A toothed pulley is pressed and keyed onto the end of a shaft. This washer stops it from creeping off.

- The pulley's hub has a 16 mm bore, with a keyway that reaches 10.3 mm from the axis.
- The shaft ends 0.5 mm below the hub's face and has an M5 thread.
- A countersunk M5 screw, head 11.2 mm across, holds the washer and must not stand proud of it.
- The hub's face lies in a recess 54 mm across and 6.5 mm deep; a fixed cover stands 9 mm above that face.
- It turns at up to 1,800 rpm and carries no torque.
- 300 are needed each year.

To hold the pulley, the washer has to bear on the hub and not on the shaft, so it is wider than the bore. At 22 mm across, less its chamfer, it bears on 2.7 mm of the hub and still reaches 0.4 mm beyond the bottom of the keyway.

The thickness follows from the screw. The countersink is 2.85 mm deep, and at 4 mm the washer keeps 1.15 mm of straight 5.5 mm hole below it. The whole washer stays inside the 6.5 mm recess, with 5 mm to the cover.

It is turned from free-cutting 303 stainless bar, which needs no plating, and both outer edges have 0.3 mm chamfers.

The part in FreeCAD (millimetres):

```python
"""End washer."""

import FreeCAD as App
import Part
from FreeCAD import Vector

WASHER_D, WASHER_T, WASHER_SINK = 22, 4, 11.2
CLEAR = {3: 3.4, 4: 4.5, 5: 5.5, 6: 6.6}  # ISO 273 medium

END_WASHER = (WASHER_D, CLEAR[5], WASHER_T)
EDGE = 0.3


def sleeve(outside, bore, length):
    ring = Part.makeCylinder(outside / 2, length)
    ring = ring.makeChamfer(EDGE, [e for e in ring.Edges if isinstance(e.Curve, Part.Circle)])
    return ring.cut(Part.makeCylinder(bore / 2, length))


d = END_WASHER[1]
sink_depth = (WASHER_SINK - d) / 2
sink = Part.makeCone(d / 2, WASHER_SINK / 2, sink_depth, Vector(0, 0, WASHER_T - sink_depth))
washer = sleeve(*END_WASHER).cut(sink)

result = washer
Part.show(result)
```
